This piece roofs the suction duct of a robot vacuum, ends it at the dirt bin and carries the main circuit board.

- Datum: floor z = 0, origin midway between the drive wheels, y to the rear.
- Duct below: open at the top at z = 48, 148 mm wide, from y = -44 rearward. Its open rear edge leans 6° and stands at y = -24.8 at z = 12.
- Bin inlet: 144 x 18 mm, centred at z = 34.5. A 3 mm foam gasket, 156 x 30 mm outside, is stuck on this piece round its opening, on the bin's side, and pushes with up to 27 N. The bin's front also leans 6° and stands at y = -20.7 at z = 12, which leaves the foam 2 mm.
- Support: four posts, tops at z = 48, at (±28, -82) and (±26, -128), for 2.9 mm screws.
- Board: underside at z = 54, 190 mm wide, y = -40 to -134; 2.9 mm screws at (±85, -48) and (0, -107). Its 25 plugs are pushed in from above.
- 200,000 a year.

One moulding can do all three jobs: a flat tray, and a wall hanging from its rear edge. The tray is 2.8 mm thick and lies on the posts at z = 48, where it also closes the duct. The wall is 2 mm thick, leans 6° to lie against the duct's open edge, and gives the gasket a flat seat round the 144 x 18 mm window.

Three bosses take the board's screws. They also run 2.5 mm below the tray, so that each thread has about 8 mm of plastic. Eight slim rests support the board near its plugs, where it would otherwise bend when they are pushed in. Low ribs, 1.5 mm high, stiffen the tray.

ABS is enough for these loads. The tray draws vertically; the window does not, so a slide forms it, and the parting line steps down the leaning wall.

The part in build123d (millimetres):

```python
"""Duct tray."""

import math
from functools import cache
from build123d import *

def tan(degrees):
    return math.tan(math.radians(degrees))


def both(*points):
    """Each point and its twin on the other side of the centre line."""
    return [(side * x, y) for x, y in points for side in SIDES]


SIDES = (1, -1)  # left, right
WALL = 2
RIB = 1.4
DRAFT = 1
FINE_DRAFT = 0.6
BOSS, PILOT, CLEAR = 6.4, 2.3, 3.2  # for ST2.9 screws
FLOOR = 12
LEAN = 6
DUCT_Y = -24.8
MOUTH_Y = DUCT_Y + 0.1 + WALL
DISH_DEPTH = 0.5
MOUTH_HALF, MOUTH_W, MOUTH_H, MOUTH_Z = 79, 144, 18, 34.5
TRAY_Z, TRAY_T, MAIN_Z, MOUTH_FOOT = 48, 2.8, 54, 18.5
MAIN_OUTLINE = ((95, -40), (95, -124), (52, -124), (52, -134))
TRAY_DISHES, TRAY_BARS = [(0, -58), *both((60, -58))], both((18, -62))  # shallow panels and two short bars on the tray
MAIN_SCREWS, TRAY_SCREWS = both((85, -48)) + [(0, -107)], both((28, -82), (26, -128))
MAIN_RESTS = both((83, -110), (44, -124), (83, -78), (34, -52))  # near the board's plugs
THROAT_HALF = 74


def poly(points, r=0):
    area = sum(a[0] * b[1] - b[0] * a[1] for a, b in zip(points, (*points[1:], points[0])))
    face = Face(Wire.make_polygon(points if area > 0 else points[::-1]))
    return face.fillet_2d(r, face.vertices()) if r else face


def mirrored(half):
    """The whole of an outline that is given for +x."""
    return [*half, *[(-x, y) for x, y in half[::-1] if x]]


def rect(x0, x1, y0, y1, r=0):
    return poly([(x0, y0), (x1, y0), (x1, y1), (x0, y1)], r)


def panel(w, l, r=0, at=(0, 0)):
    return rect(at[0] - w / 2, at[0] + w / 2, at[1] - l / 2, at[1] + l / 2, r)


def prism(face, z0, z1, draft=DRAFT, r=0):
    """The outline at z0, drawn to z1 and narrowing by the draft; r rounds the edges at z1."""
    face = face if face.normal_at().Z > 0 else -face
    high = abs(z1 - z0)
    solid = Solid.extrude_taper(face, (0, 0, high), draft) if draft else Solid.extrude(face, (0, 0, high))
    if r:
        solid = solid.fillet(r, solid.faces().sort_by(Axis.Z)[-1].edges())
    return Pos(0, 0, z0) * (solid if z1 > z0 else solid.mirror(Plane.XY))


def cone(d0, d1, z0, z1, at=(0, 0)):
    plane = Plane((*at, z0), x_dir=(1, 0, 0), z_dir=(0, 0, z1 - z0))
    return Solid.make_cylinder(d0 / 2, abs(z1 - z0), plane) if d0 == d1 else Solid.make_cone(d0 / 2, d1 / 2, abs(z1 - z0), plane)


def along_x(face, x0, x1):
    """An outline in (y, z), drawn along x."""
    return Solid.extrude(Plane.YZ.offset(x0) * face, (x1 - x0, 0, 0))


def listed(shapes):
    return shapes if isinstance(shapes, list) else [shapes]


def pad(faces, z0, z1, draft=DRAFT, within=None, r=0):
    solids = [prism(face, z0, z1, draft, r) for face in listed(faces)]
    add([part for solid in solids for part in (solid & within).solids()] if within else solids)


def pocket(faces, z0, z1, draft=DRAFT, r=0):
    add([prism(face, z0, z1, draft, r) for face in listed(faces)], mode=Mode.SUBTRACT)


def bosses(points, d, root, end, within=None):
    """Round bosses, d across at their free end."""
    solids = [cone(d + 2 * abs(end - root) * tan(FINE_DRAFT), d, root, end, at) for at in points]
    add([part for solid in solids for part in (solid & within).solids()] if within else solids)


def holes(points, d, mouth, end, lead_in=0):
    way = math.copysign(lead_in, end - mouth)
    add([cone(d, d, mouth, end, at) for at in points], mode=Mode.SUBTRACT)
    if lead_in:
        add([cone(d + 2 * lead_in, d, mouth, mouth + way, at) for at in points], mode=Mode.SUBTRACT)


def pilots(points, d, mouth, end):
    """Cored holes for thread-forming screws; they are d across where the thread grips."""
    add([cone(d + 0.06, d + 0.06 - 2 * abs(end - mouth) * tan(0.52), mouth, end, at) for at in points], mode=Mode.SUBTRACT)


def cut(*solids):
    add(list(solids), mode=Mode.SUBTRACT)


def leaning(y, way, z):
    """Where a leaning wall, which is at y where z = FLOOR, stands at height z; way is -1 if it leans to the front, 1 if to the rear."""
    return y + way * (z - FLOOR) * tan(LEAN)


def side_core(y, way, w, h, x, z):
    """The slide that forms a window in a leaning wall at y, and leaves it toward way."""
    y = leaning(y, -way if y == MOUTH_Y else way, z)
    return Pos(x, y - way * 5, z) * Rot(-90 * way, 0, 0) * prism(panel(w + 1, h + 1, 4), 40, 0, FINE_DRAFT)


def mouth_core():
    return side_core(MOUTH_Y, 1, MOUTH_W, MOUTH_H, 0, MOUTH_Z)


@cache
def make_duct_tray():
    top, foot = TRAY_Z + TRAY_T, MOUTH_FOOT
    wall = poly([(leaning(MOUTH_Y - t, -1, z), z) for t, z in ((0, foot), (0, top), (WALL, top), (WALL, foot))])
    outline = [(MOUTH_HALF - 1, leaning(MOUTH_Y - 1, -1, top)), (MOUTH_HALF - 1, -37), (95, -37), *MAIN_OUTLINE[1:]]
    with BuildPart() as tray:
        pad(poly(mirrored(outline)), top, TRAY_Z)
        add(along_x(wall, -90, 90) & prism(panel(2 * MOUTH_HALF + 1, 60, at=(0, MOUTH_Y)), top + 1, foot - 1))
        pad([rect(-THROAT_HALF, THROAT_HALF, -38, -36.4)] + [panel(RIB, 56, at=(side * 40, -80)) for side in SIDES], top - 1, top + 1.5)
        pad([panel(4, 18, 1, at) for at in TRAY_BARS], top - 1, top + 1)
        pocket([panel(16, 12, 2, at) for at in TRAY_DISHES], top, top - DISH_DEPTH, 30)
        bosses(MAIN_SCREWS, BOSS, top - 1, MAIN_Z)
        bosses(MAIN_RESTS, 3, top - 1, MAIN_Z)
        bosses(MAIN_SCREWS, BOSS - 0.8, TRAY_Z + 1, TRAY_Z - 2.5)
        pilots(MAIN_SCREWS, PILOT, MAIN_Z, TRAY_Z - 3)
        holes(TRAY_SCREWS, CLEAR, top, TRAY_Z)
        cut(mouth_core())
    return tray.part


result = make_duct_tray()
```
